Needed, 300 a year: the link between a robot's tool stem and a small air gripper, so that the gripper comes off with one screw. The stem ends in a 20 mm foot with two 3 mm dowel holes 15 mm apart, and from the foot's middle a 9.96 mm spigot stands 7.5 mm out, with an M3 thread across it, 4 mm from the foot and square to the line of the dowels. The gripper's top is 27 x 42 mm, with two M5 threads 32 mm apart on that same line; 100 N can act sideways, in a dry factory.

The spigot needs just under 8 mm, so the plate is 8 mm thick and the gripper's top closes the hole below it. Its outline is the gripper's own, 27 x 42 mm with 2 mm corners, so nothing sticks out to catch.

A reamed 10 mm hole takes the spigot, and two reamed 3 mm holes hold dowels that stop the gripper from turning. One M3 screw enters from the long side through a clearance hole and pulls the spigot against the bore. Its seat is sunk 3.5 mm, which puts the head inside the outline. If 100 N hung on that screw alone, it would shear at 100 / 5 = 20 MPa.

The gripper's two M5 screws go in from above, through 5.5 mm holes 16 mm from the middle. Their heads just clear the 20 mm foot. I mill it from 6061 flat bar, with one extra set-up for the cross hole.

The part in CadQuery (millimetres):

```python
"""Gripper plate; z = 0 lies on the gripper's top, and the stem's foot rests on z = 8."""

import math
import cadquery as cq

STEM_D = 10
STEM_PIN = 3
STEM_PIN_LONG = 8
STEM_PINS = [(0, -7.5), (0, 7.5)]
GRIPPER_THICK = 27
GRIPPER_LONG = 42
GRIPPER_PLATE = 8
CROSS_SEAT = 10  # one screw across the plate draws the stem's spigot tight, so the gripper goes on with its plate
CROSS_CLEAR, CROSS_SINK = 3.4, 6.2
GRIPPER_SCREWS = [(0, -16), (0, 16)]
GRIPPER_CLEAR = 5.5

piece = (
    cq.Workplane("XY")
    .box(GRIPPER_THICK, GRIPPER_LONG, GRIPPER_PLATE, centered=(True, True, False))
    .edges("|Z").fillet(2)
)

# dowels: reamed, over a slightly deeper drilling with a conical point
r, deep = STEM_PIN / 2, STEM_PIN_LONG / 2 + 0.5
core, under = r - 0.1, deep + 1
point = math.tan(math.radians(20))
dowel = (
    cq.Workplane("XZ")
    .polyline([(0, 0), (r, 0), (r, -deep), (core, -deep), (core, -under), (0, -under - core * point)])
    .close()
    .revolve(360, (0, 0, 0), (0, 1, 0))
)
for x, y in STEM_PINS:
    piece = piece.cut(dowel.translate((x, y, GRIPPER_PLATE)))

# spigot and gripper screws
piece = (
    piece.faces(">Z").workplane(origin=(0, 0, GRIPPER_PLATE))
    .hole(STEM_D)
    .pushPoints(GRIPPER_SCREWS).hole(GRIPPER_CLEAR)
)

# cross screw and its head, from the side into the spigot's hole
piece = (
    piece.faces("<X").workplane(origin=(-GRIPPER_THICK / 2, 0, GRIPPER_PLATE / 2))
    .cboreHole(CROSS_CLEAR, CROSS_SINK, GRIPPER_THICK / 2 - CROSS_SEAT, depth=GRIPPER_THICK / 2 - STEM_D / 2 + 1)
)

result = piece
```
